Two upright side plates of a quadcopter's body stand with their inner faces 21.0 mm apart. We need the spacer that ties them together at two places, so 300 a year.

At each place it runs through plastic parts that lie between the plates, in a bore of 4.3 mm. Those parts add up to 20.8 mm at one place and 21.0 mm at the other, and they must end up gripped between the plates. An M2 screw enters from each side. Its tip reaches 4.0 mm past the plate's inner face at the first place and 2.6 mm at the second. The screws are undone for repairs, and the craft vibrates in flight.

The plates have to close on the plastic, so the spacer must never be the longer of the two. At 20.8 mm it would be level with the thinner set of parts, and level is not short enough. The thinner set is three printed thicknesses, and if each comes out 0.1 mm thin, a spacer of 20.8 mm is 0.3 mm too long and the plates close on it instead of the plastic. So I made it 20.2 mm long, which allows for twice that. At the other place it ends 0.4 mm short of each plate.

The diameter is 4.0 mm, a slip fit in the 4.3 mm bores, which leaves 1 mm of metal round an M2 thread. Where the screw reaches least, 2.2 mm of thread engages, or 1.8 mm if the spacer sits hard against the other plate. That is still enough in aluminium 7075-T6, but would strip in plastic after a few repairs.

It is turned from bar. Each end is drilled 7 mm deep and threaded for 5.5 mm, so the tap has room to run out and the longer screw can't bottom. The middle stays solid. A 0.2 mm chamfer at each end lets it slide into the prints.

The model, in CadQuery:

```python
"""Standoff."""

import cadquery as cq

M2 = 2.0
STANDOFF_GAP = 0.4  # to each plate; allows for three prints that are each 0.2 thin
PLATE_Y = 10.5
STANDOFF_D, STANDOFF_THREAD, STANDOFF_DRILL, STANDOFF_CHAMFER = 4.0, 5.5, 7.0, 0.2
STANDOFF_HALF = PLATE_Y - STANDOFF_GAP  # short of the plates, so that the screws squeeze the prints between them

post = (
    cq.Workplane("XY")
    .cylinder(2 * STANDOFF_HALF, STANDOFF_D / 2)
    .edges("%CIRCLE")
    .chamfer(STANDOFF_CHAMFER)
)
for end in (">Z", "<Z"):
    post = (
        post.faces(end)
        .workplane(origin=(0, 0, 0))
        .cboreHole(0.8 * M2, M2, STANDOFF_THREAD, STANDOFF_DRILL)
    )

result = post
```
